- Takes 1250 A through the cast resin wall of an SF6 breaker pole, from a contact carrier inside to a plug-in arm outside.
- Datum: the face towards the carrier. It lies in a 36 mm square flat of the vessel's bore, and the carrier's 31 mm round pad bears on it.
- An M12 × 35 screw, put in from the arm side, clamps the carrier with 30 kN. Its conical washer is 29 mm across and 3 mm thick; the carrier's thread is 21 mm deep.
- The arm's 42 mm shoulder lands 53 mm from the datum, tightened to 150 Nm. Its M33 × 1.5 thread reaches 22 mm in. Ahead of that, a 29.9 mm nose reaches 33 mm in, with an O-ring that seals in a 30 mm bore, 21 to 27 mm from the datum.
- The resin ends 51 mm from the datum. Plugging in pushes the arm inward.
- Two per pole, 6,000 a year.

Two joints and a gas seal meet in this piece, so it is turned from copper bar. Both joints have area enough: 1250 A / 622 mm² = 2.0 A/mm² at the carrier's pad, and 1250 / 491 = 2.5 A/mm² at the arm's shoulder.

The inner end is 34 mm across, to lie inside the 36 mm flat. After 9.5 mm it steps up to 44 mm, which leaves 4.8 mm of copper between the thread relief and the knurl's grooves. The step also bears on the resin when the arm is pushed inward.

A floor of 14 mm leaves the screw 35 − 14 − 3 = 18 mm in the carrier, one and a half diameters. Under the flattened washer, 30 kN / 528 mm² = 57 MPa. The 30 mm bore clears that washer and is also the O-ring's seat; a cone leads the ring in.

The outer end stands 2 mm out of the resin, so the arm tightens on copper alone. The step's edges inside the resin are rounded.

A straight knurl on the 44 mm diameter, from 26 to 46 mm from the datum, keys the terminal in the resin. Its 86 grooves are 0.5 mm deep and 1 mm wide. The crests between them are flat, to put no sharp points in the resin, and the grooves' closed ends hold the terminal endways too. Without it, the 150 Nm of the arm's tightening could shear the bond, and the terminal would turn and gas could leak along it. At the knurl, 150 Nm / 22 mm = 6.8 kN, and 6.8 kN / (86 × 1 × 20 mm²) = 4.0 MPa of shear in the resin that fills the grooves, which cast epoxy bears several times over. The model shows the threads as plain rounds; they must be cut.

The model, in OpenSCAD:

```openscad
// Terminal.

$fn = 96;

TERMINAL_L = 53;
TERMINAL_D = 44;
TERMINAL_FLOOR = 14;
ARM_THREAD = 33;
FINE = 1.5;
BOLT_HOLE = 13;
BOLT_ROOM = 30;
TERMINAL_KNURL = [26, 46];  // it keys the terminal in the resin
KNURL_GROOVES = 86;  // a pitch of 1.6
KNURL_DEPTH = 0.5;

// Rows of [diameter, height, corner radius]
TERMINAL_OUT = [[34, 0], [34, 9.5, 1], [TERMINAL_D, 9.5, 2], [TERMINAL_D, TERMINAL_L, 1]];
TERMINAL_IN = [[BOLT_HOLE, 0], [BOLT_HOLE, TERMINAL_FLOOR], [BOLT_ROOM, TERMINAL_FLOOR],
               [BOLT_ROOM, 27.5], [ARM_THREAD - FINE, 29.5],
               [ARM_THREAD + 0.4, 29.5], [ARM_THREAD + 0.4, 32.5],
               [ARM_THREAD, 32.5], [ARM_THREAD, TERMINAL_L]];

function point(row) = [row[0] / 2, row[1]];
function unit(v) = v / norm(v);

// Arc of radius r in the square corner p, between its neighbours a and b.
function rounded(a, p, b, r) =
    let (u = unit(a - p), v = unit(b - p), steps = $fn / 4)
    [for (i = [0 : steps])
        let (t = 90 * i / steps)
        p + r * (u * (1 - sin(t)) + v * (1 - cos(t)))];

// A face through the rows' corners, rounded where a row gives a radius.
module outline(rows) {
    polygon([for (i = [0 : len(rows) - 1])
        each len(rows[i]) == 3
            ? rounded(point(rows[i - 1]), point(rows[i]), point(rows[i + 1]), rows[i][2])
            : [point(rows[i])]]);
}

// Half section of a turned piece.
module section(outside, inside) {
    outline(concat(outside, [for (i = [len(inside) - 1 : -1 : 0]) inside[i]]));
}

// The knurl's straight grooves, of 90 degrees, with flat crests between them.
module knurl() {
    translate([0, 0, TERMINAL_KNURL[0]])
        linear_extrude(height = TERMINAL_KNURL[1] - TERMINAL_KNURL[0])
            for (i = [0 : KNURL_GROOVES - 1])
                rotate(360 * i / KNURL_GROOVES)
                    translate([TERMINAL_D / 2, 0])
                        circle(r = KNURL_DEPTH, $fn = 4);
}

difference() {
    rotate_extrude()
        section(TERMINAL_OUT, TERMINAL_IN);
    knurl();
}
```
